This housing closes the rear of a servo motor's frame and carries the brake and the rear bearing. Datum: joint face to the frame, z rearward; x right and y up, seen from behind. "x4" means repeated every quarter turn.

- Frame: bore 89.965 to 90.00, O-ring in its mouth, M5 threads at (-27.5, 44.5) x4.
- Brake: 83 across, seated at z 36; M4 threads on a 66 circle at 15°, 135° and 255°, reached from behind; 10 N m.
- Steel bearing sleeve: 45.07 across, z 36.3 to 50.3, bored in place; 315 N radial. The 40 mm bearing goes in from behind, and must also pass out forward.
- Encoder base at z 54: spigot 75.94 x 3.5 with O-ring 76 x 1.5; M3 screws at (19, 40) and (25, 40), both x4; 3 mm dowel at (26, 35).
- Access from above to a plug at z 21, under a plate with M3 screws 18 x 41 apart, centred at z 19, y 58.2.
- IP67; 12,000 a year.

The volume and the hollow, finned shape call for die-cast A380, turned on both sides. Slides form the access opening and the closed channels between fins.

The spigot is 89.955 mm, a push fit in the frame, because it holds the bearing in line with the stator. The brake room tapers from about 87 to 86 mm for draft and clears the brake by 1.4 mm a side, or 0.5 mm at the turned floor. Its end is turned flat at z 36, and the wall behind is 5 mm thick with three ribs.

The sleeve's seat is bored to 45 mm, which leaves 0.07 mm of nominal press. A lip of 40.6 mm behind it stops the sleeve and lets the bearing and a boring bar through.

Four 5.5 mm holes run 40 mm to the rear of the fins, so long M5 bolts clamp the bracket from behind. The opening on top is 17 x 32 mm, inside the plate's screws. The M3 holes are blind, so no water follows a thread.

The part in build123d (millimetres):

```python
"""Rear bracket."""

import functools
import math
from build123d import *

FRAME_BACK = 99
FIN_END = 139
BRACKET_BACK = 153
FACE_STOCK, BORE_STOCK = 0.8, 0.4
LONG_DRAFT, DRAFT, CORE_DRAFT = 0.8, 1.5, 3
LEAD_IN = 0.4
SPIGOT_PLAY = 0.06
FRAME_SPIGOT_PLAY = 0.01  # flange and bracket hold the bearings in line with the stator, so they are a push fit in the frame
PITCH = {3: 0.5, 4: 0.7, 5: 0.8, 8: 1.25}
CLEAR = {3: 3.4, 4: 4.5, 5: 5.5}
DRILL_POINT, DOWEL_DRILL = 140, 2.8
SQUARE, SIDE_HALF, CORNER_WEB = 100, 33.5, 38.5
BAND_OUT = 49
BAND_HALF = 11
CORNER_WALL = 1.7
BOSS_FROM, WEB_R = 22, (SIDE_HALF + CORNER_WEB) / math.sqrt(2)
FINS = (-17.5, -11, 11, 18, 25.5, 32.7)
PAD_HALF, PAD_LEVEL = 20.5, 51
BOLT_AT = (-27.5, 44.5)
ROUND_D = 84
LUG_FROM, LUG_TO, LUG_OUT, LUG_BLEND, LUG_SCREW_AT = 13, 29, 44, 1.5, (25, 40)
BASE_SCREW_AT = (19, 40)
BASE_DOWEL_AT = (26, 35)
CORNER_D = 130
REAR_BEARING = (17, 40, 12)
SLEEVE_D = 45
SLEEVE_AT = 135.3
SLEEVE_LENGTH = 14
REAR_REGISTER = 76
SPIGOT_H = 3.5
BASE_RING = REAR_REGISTER
REBATE_W = 2
REBATE_DEEP = 1.15
DOWEL = (3, 8)
DOWEL_PRESS = 0.02
STATOR_D = 90
STATOR_SEAT_BAND = [-0.035, 0]
BRAKE_BACK = 135
BRAKE_D = 83
BRAKE_SCREW_CIRCLE = 66
BRAKE_SCREW_ANGLE = 15
BRACKET_PLATE_T, BRACKET_BARREL_D, CAST_FIN_T = 4.3, 96, 2.4
BRACKET_WALL_BACK = 41
HATCH_AT = 118
HATCH = (24, 47)
HATCH_SCREWS = (18, 41)
HATCH_LEVEL = 58.2
HATCH_OPENING = (17, 32)
BASE_SPIGOT = 2


def polar(radius, angle):
    return radius * math.cos(math.radians(angle)), radius * math.sin(math.radians(angle))


def circle_of(diameter, count, start=0):
    return [polar(diameter / 2, start + 360 * k / count) for k in range(count)]


def four_sides(point):
    x, y = point
    return [(x, y), (-y, x), (-x, -y), (y, -x)]


def corners(length, width):
    return [(sx * length / 2, sy * width / 2) for sx, sy in ((1, 1), (-1, 1), (-1, -1), (1, -1))]


def lean(height, angle):
    return height * math.tan(math.radians(angle))


def drilled_depth(size, thread):
    """The tap drill goes three pitches past the thread."""
    return thread + 3 * PITCH[size]


def at_z(z):
    return Plane.XY.offset(z)


def at_level(y, x=0, z=0):
    """A plane that looks up, in a piece on the axis: its x runs rearward."""
    return Plane((x, y, z), x_dir=(0, 0, 1), z_dir=(0, 1, 0))


def half_section(*points):
    """Half of a round piece's section, from (radius, z) or (radius, z, corner radius)."""
    with BuildSketch(Plane.XZ) as section:
        Polygon(*[p[:2] for p in points], align=None)
        for r, z, radius in (p for p in points if len(p) == 3):
            fillet(section.vertices().sort_by_distance((r, z, 0))[0], radius)
    return section.sketch


def rebated_mouth(register, ring, face, way, deep=REBATE_DEEP):
    """The mouth of a register that runs that way from the face, with the rebate for an O-ring of that bore and a lead-in."""
    rebate, floor = ring / 2 + REBATE_W, face + way * deep
    return [(rebate, face - way), (rebate, floor), (register / 2 + 0.3, floor), (register / 2, floor + way * 0.3)]


@functools.cache
def tapped_hole(size, thread):
    """A blind tapped hole that runs from the origin toward -Z."""
    core, deep = (size - PITCH[size]) / 2, drilled_depth(size, thread)
    with BuildPart() as hole:
        revolve(half_section((0, 0), (size / 2, 0), (size / 2, -thread), (core, -thread), (core, -deep),
                             (0, -deep - lean(core, 90 - DRILL_POINT / 2))), Axis.Z)
    return hole.part


def reamed_hole(diameter, deep):
    """A blind hole that runs from the origin toward -Z; the drill goes one millimetre past the reamer."""
    core = DOWEL_DRILL / 2
    with BuildPart() as hole:
        revolve(half_section((0, 0), (diameter / 2, 0), (diameter / 2, -deep), (core, -deep), (core, -deep - 1),
                             (0, -deep - 1 - lean(core, 90 - DRILL_POINT / 2))), Axis.Z)
    return hole.part


def cored_hole(*contour):
    """A tapered hole that is cast small, and drilled afterwards."""
    with BuildPart() as hole:
        revolve(inside_cut(contour), Axis.Z)
    return hole.part


def cross_outline(z):
    """The outline that flange and bracket share with the frame."""
    half = SQUARE / 2
    side = [(CORNER_WEB, SIDE_HALF), (SIDE_HALF, CORNER_WEB), (SIDE_HALF, half), (-SIDE_HALF, half)]
    with BuildSketch(at_z(z)) as outline:
        Polygon(*[four_sides(p)[k] for k in range(4) for p in side], align=None)
        fillet(outline.vertices(), 1.5)
    return outline.sketch


def lugged_body(start, end, angle, true_at):
    """The round rear section, with its four screw lugs blended into it; it has its sizes at z = true_at."""
    with BuildPart() as body:
        with BuildSketch(at_z(start)) as outline:
            Circle(ROUND_D / 2)
            with PolarLocations(0, 4), Locations(((LUG_FROM + LUG_TO) / 2, LUG_OUT - 10)):
                RectangleRounded(LUG_TO - LUG_FROM, 20, 2)
            fillet([v for v in outline.vertices() if abs(math.hypot(v.X, v.Y) - ROUND_D / 2) < 0.01 and abs(v.Y) > 1], LUG_BLEND)
        extrude(amount=end - start)
        draft(body.faces().sort_by(Axis.Z)[1:-1], at_z(true_at), angle)
    return body.part


def corner_pocket(z, start, end=SIDE_HALF - CORNER_WALL, draft=0.0):
    """Cores the top side from start to end across it, outside the O-ring."""
    with BuildSketch(at_z(z)) as pocket:
        with Locations((end - draft, SQUARE / 2 - CORNER_WALL - draft)):
            Rectangle(end - start - 2 * draft, 15, align=Align.MAX)
        Circle(BRACKET_BARREL_D / 2 + draft, mode=Mode.SUBTRACT)
        fillet(pocket.vertices(), 1.1 - draft)
    return pocket.sketch


BOLT_HOLES = four_sides(BOLT_AT)
LUG_HOLES, BASE_HOLES = four_sides(LUG_SCREW_AT), four_sides(BASE_SCREW_AT)
BRAKE_HOLES = circle_of(BRAKE_SCREW_CIRCLE, 3, BRAKE_SCREW_ANGLE)


def spigot_contour(register, face, end, reach, play=SPIGOT_PLAY):
    """A spigot for that register, with its lead-in, and the face round it."""
    r, way = (register - play) / 2, math.copysign(1, end - face)
    return [(r - LEAD_IN - 0.5, end + way * 0.5), (r, end - way * LEAD_IN), (r, face), (reach, face)]


def outside_cut(contour, beyond):
    """What is turned away outside a contour, as far as z = beyond."""
    return half_section(*contour, (contour[-1][0], beyond), (contour[0][0], beyond))


def inside_cut(contour):
    return half_section(*contour, (0, contour[-1][1]), (0, contour[0][1]))


BRACKET_LENGTH, FIN_LENGTH, BRAKE_SEAT = BRACKET_BACK - FRAME_BACK, FIN_END - FRAME_BACK, BRAKE_BACK - FRAME_BACK
BRACKET_HUB_END = BRACKET_LENGTH - BASE_SPIGOT - 0.5
HATCH_HOLES = [(HATCH_AT - FRAME_BACK + z, x) for z, x in corners(*HATCH_SCREWS)]
LUG_TAP, HATCH_TAP, DOWEL_SUNK = 7.5, 7, 5
SLEEVE_STOP, SLEEVE_LIP_BORE = SLEEVE_AT + SLEEVE_LENGTH - FRAME_BACK, REAR_BEARING[1] + 0.6
REGISTER_DEEP = SPIGOT_H + 0.4


def bracket_room():
    """The cast room that holds the brake, and the sleeve's hole behind it."""
    seat, sleeve, stop, lip = BRAKE_SEAT - BORE_STOCK, SLEEVE_D / 2 - BORE_STOCK, SLEEVE_STOP - BORE_STOCK, SLEEVE_LIP_BORE / 2 - BORE_STOCK
    with BuildPart() as room:
        revolve(half_section((0, -SPIGOT_H - 1), (43.6, -SPIGOT_H - 1), (42.9, seat), (sleeve, seat), (sleeve - 0.5, stop), (lip, stop),
                             (lip - 0.1, BRACKET_HUB_END), (0, BRACKET_HUB_END)), Axis.Z)
        with BuildSketch(at_z(seat)):  # pockets that core the lugs, short of their tapped holes
            with PolarLocations(0, 4):
                SlotArc(Edge.make_circle(40.65, start_angle=54, end_angle=65), 4.3)
        extrude(amount=7.5, taper=2)
    return room.part


def bracket_pockets():
    """Core the two corners beside the hatch."""
    with BuildPart() as pockets:
        depth = FIN_LENGTH - 6
        loft([corner_pocket(-FACE_STOCK, 20), corner_pocket(depth - FACE_STOCK, 21.5, draft=lean(depth, 1))])
        mirror(about=Plane.YZ)
    return pockets.part


def outer_channel(beyond=0.0):
    """The channel between a side's last two fins, which a slide draws; the lug behind it closes its lower part."""
    x, width, top = (FINS[4] + SIDE_HALF - CAST_FIN_T / 2) / 2, 4.6, SQUARE / 2 + 0.1
    with BuildPart() as channel:
        for end, floor in ((FIN_LENGTH + 1, LUG_OUT + 1), (FIN_LENGTH - 2, 38.5)):
            with BuildSketch(at_level(top, x, (BRACKET_PLATE_T + end) / 2)) as mouth:
                Rectangle(end - BRACKET_PLATE_T, width)
            extrude(amount=floor - top, taper=2)
            if beyond:
                extrude(mouth.sketch, beyond)
    return channel.part


def hatch_opening(y):
    with BuildSketch(Plane((0, y, HATCH_AT - FRAME_BACK), x_dir=(0, 0, 1), z_dir=(0, -1, 0))) as opening:
        RectangleRounded(*HATCH_OPENING, 4)
    return opening.sketch


@functools.cache
def bracket_casting():
    half, boss_w, spigot = SQUARE / 2, SIDE_HALF - BOSS_FROM, STATOR_D / 2 + BORE_STOCK
    start, back, register = -FACE_STOCK, BRACKET_LENGTH + BORE_STOCK, REAR_REGISTER / 2 - BORE_STOCK
    with BuildPart() as casting:
        extrude(cross_outline(start), BRACKET_PLATE_T - start, taper=LONG_DRAFT)
        with BuildSketch(at_z(start)):
            Circle(BRACKET_BARREL_D / 2)
            with Locations((0, half - 12)):
                RectangleRounded(2 * SIDE_HALF, 24, 1.5)
            with PolarLocations(WEB_R - 2, 4, 45):
                Rectangle(4, 9)
            with PolarLocations(0, 3, 90, 270):
                with Locations((-BOSS_FROM - boss_w / 2, half - 12)):
                    RectangleRounded(boss_w, 24, 1.5)
                with Locations(*[(min(x, SIDE_HALF - CAST_FIN_T / 2), half - 10) for x in FINS]):
                    Rectangle(CAST_FIN_T, 20)
                with Locations((0, BAND_OUT - 3)):
                    Rectangle(2 * BAND_HALF, 6)
                with Locations(((FINS[3] + FINS[4]) / 2, LUG_OUT - 6)):  # this channel's floor is level with the lug behind it
                    Rectangle(FINS[4] - FINS[3], 15)
                with Locations(((FINS[4] + FINS[5]) / 2, half - 10)):
                    Rectangle(FINS[5] - FINS[4], 20)
        extrude(amount=FIN_LENGTH - start, taper=LONG_DRAFT)
        add(lugged_body(FIN_LENGTH - 1, back, DRAFT, BRACKET_LENGTH))
        revolve(half_section((0, -SPIGOT_H), (spigot, -SPIGOT_H), (spigot + 0.2, 0), (0, 0)), Axis.Z)
        # the hatch's pad, and a low step that carries the frame's flat top on to it
        with BuildSketch(at_level(half - 1.5, z=HATCH_AT - FRAME_BACK)):
            RectangleRounded(HATCH[0] + 0.8, HATCH[1] + 0.8, 1.2)
        extrude(amount=HATCH_LEVEL + BORE_STOCK - half + 1.5, taper=2)
        with BuildSketch(at_z(start)):
            with Locations((0, PAD_LEVEL - 2.3)):
                Rectangle(2 * PAD_HALF, 4)
        extrude(amount=9, taper=LONG_DRAFT)
        add([bracket_room(), bracket_pockets()], mode=Mode.SUBTRACT)
        with PolarLocations(0, 3, 90, 270):
            add(outer_channel(), mode=Mode.SUBTRACT)
        extrude(hatch_opening(HATCH_LEVEL + BORE_STOCK), 22, taper=2, mode=Mode.SUBTRACT)
        # the back is cored out round the bearing's hub, with three ribs
        revolve(half_section((0, BRACKET_HUB_END), (SLEEVE_D / 2 + 3.5, BRACKET_HUB_END), (SLEEVE_D / 2 + 4, BRACKET_WALL_BACK, 1), (register - 0.5, BRACKET_WALL_BACK, 0.5),
                             (register, back + 1), (0, back + 1)), Axis.Z, mode=Mode.SUBTRACT)
        with BuildSketch(at_z(BRACKET_WALL_BACK - 1)):
            with PolarLocations(31.5, 3, BRAKE_SCREW_ANGLE + 60):
                Rectangle(14, 3.6)
        extrude(amount=9, taper=CORE_DRAFT)
        with Locations(*BOLT_HOLES[1:]):
            add(cored_hole((2.5, start), (2.15, FIN_LENGTH / 2), (2.5, FIN_LENGTH)), mode=Mode.SUBTRACT)
        with Locations(*LUG_HOLES, *BASE_HOLES, *four_sides(BASE_DOWEL_AT)):
            add(cored_hole((1.15, back), (0.9, BRACKET_LENGTH - LUG_TAP)), mode=Mode.SUBTRACT)
    return casting.part


BRACKET_REGISTER = STATOR_D + STATOR_SEAT_BAND[0]  # the stator's seat at its smallest
BRACKET_FRONT = spigot_contour(BRACKET_REGISTER, 0, -SPIGOT_H, CORNER_D / 2, FRAME_SPIGOT_PLAY)
BRACKET_BORE = [(BRAKE_D / 2 + 1, BRAKE_SEAT - 1), (BRAKE_D / 2 + 0.5, BRAKE_SEAT), (SLEEVE_D / 2 + LEAD_IN, BRAKE_SEAT), (SLEEVE_D / 2, BRAKE_SEAT + LEAD_IN),
                (SLEEVE_D / 2, SLEEVE_STOP), (SLEEVE_LIP_BORE / 2, SLEEVE_STOP), (SLEEVE_LIP_BORE / 2, BRACKET_HUB_END + 1)]


def rear_register(face):
    return [*rebated_mouth(REAR_REGISTER, BASE_RING, face, -1), (REAR_REGISTER / 2, face - REGISTER_DEEP), (REAR_REGISTER / 2 - 0.8, face - REGISTER_DEEP)]


def register_cut(face):
    contour = rear_register(face)
    return half_section(*contour, (contour[-1][0], contour[0][1]))


with BuildPart() as bracket:
    add(bracket_casting())
    split(bisect_by=at_z(BRACKET_LENGTH), keep=Keep.BOTTOM)
    split(bisect_by=at_level(HATCH_LEVEL), keep=Keep.BOTTOM)
    revolve(outside_cut(BRACKET_FRONT, -10), Axis.Z, mode=Mode.SUBTRACT)
    for section in (inside_cut(BRACKET_BORE), register_cut(BRACKET_LENGTH)):
        revolve(section, Axis.Z, mode=Mode.SUBTRACT)
    with Locations(*BOLT_HOLES):
        Cylinder(CLEAR[5] / 2, 2 * FIN_LENGTH + 2, mode=Mode.SUBTRACT)
    with Locations(*[(x, y, BRAKE_SEAT) for x, y in BRAKE_HOLES]):
        Cylinder(CLEAR[4] / 2, 14, mode=Mode.SUBTRACT)
    with Locations(*[(x, y, BRACKET_LENGTH) for x, y in LUG_HOLES + BASE_HOLES]):
        add(tapped_hole(3, LUG_TAP), mode=Mode.SUBTRACT)
    with Locations((*BASE_DOWEL_AT, BRACKET_LENGTH)):
        add(reamed_hole(DOWEL[0] - DOWEL_PRESS, DOWEL_SUNK), mode=Mode.SUBTRACT)
    with Locations(at_level(HATCH_LEVEL)), Locations(*HATCH_HOLES):
        add(tapped_hole(3, HATCH_TAP), mode=Mode.SUBTRACT)

result = bracket.part
```
